In a drone's arm hinge, an aluminium tongue swings between two aluminium jaws. A thin bearing layer is needed on each side of the tongue. Datum: the jaws' outer end on the arm's axis; x outward, y to the folding side, in mm.

- Clear height on each side: 0.52.
- The pin, 4 in diameter, stands at (-24, 7.5).
- The jaws' back wall is at y = -9.8, with a root radius of 2. Their inner end is at x = -35, with corners of 3.1.
- That end wall is 1.5 thick and has a rounded slot, 6 x 2, centred on y = 0 and level with the layer. The slot runs on through the 3.1 corner, to x = -31.9.
- The layer must stand still while the tongue turns 117°.
- Load: about 540 N, from rocking of the arm. In one jaw, a sprung bush round the pin, 10.5 in diameter, also presses the layer onto the tongue, and the tongue onto the other layer, always, with about 450 N.
- Grease and dust are present. 2,400 a year.

Aluminium on aluminium would gall, so the layer is acetal, which slides well and hardly swells in rain. It is flat, so it is laser-cut from 0.5 mm film, the hole first. Film thickness varies, and liners can be picked in pairs to suit each hinge.

The body covers 31 x 19.3 mm, nearly all of the tongue's bearing face. Its back edge stops at y = -7.8, where the jaw's root radius begins, and its inner edge at x = -31.5, short of the corner radius. Otherwise the film would ride up on the curves.

A 4.2 mm hole clears the pin. A tab 5.7 mm wide and 4.5 mm long lies in the slot, through the corner and 1 mm into the end wall. It stops the liner from turning with the arm, so all sliding happens on the tongue's face.

CAD program (CadQuery, mm):

```python
"""Jaw liner. Lies round the pin, with its tab in the housing's end wall so that it can't turn.
x and y are the hinge's; z starts at the liner's underside, not at the arm's axis."""

import cadquery as cq

JAW_ROOT_R = 2
PIVOT = (-24, 7.5)                              # the pin's axis, from the jaws' outer end on the arm's axis
LATCH_FACE = 9.5
STOP_GAP = 0.3                                  # latched, between the tongue's back and the housing's wall
BACK_WALL = LATCH_FACE + STOP_GAP
KNUCKLE_R = 4
LINER_T = 0.5
LINER_XS, LINER_RS, LINER_HOLE_D = (-31.5, -0.5), (0.5, 3), 4.2
LINER_TAB = (4.5, 5.7)


def liner_corners():
    inner, outer = LINER_XS
    back, front = JAW_ROOT_R - BACK_WALL, PIVOT[1] + KNUCKLE_R
    tip, half = inner - LINER_TAB[0], LINER_TAB[1] / 2
    tab = [(inner, half), (tip, half), (tip, -half), (inner, -half)]
    return [(outer, back), (outer, front), (inner, front), *tab, (inner, back)]


sharp, blunt = LINER_RS

liner = (
    cq.Workplane("XY")
    .polyline(liner_corners())
    .close()
    .extrude(LINER_T)
    .edges("|Z and (not (>X and >Y))")
    .fillet(sharp)
    .edges("|Z and >X and >Y")
    .fillet(blunt)
    .faces(">Z")
    .workplane(origin=(*PIVOT, LINER_T))
    .hole(LINER_HOLE_D)
)

result = liner
```
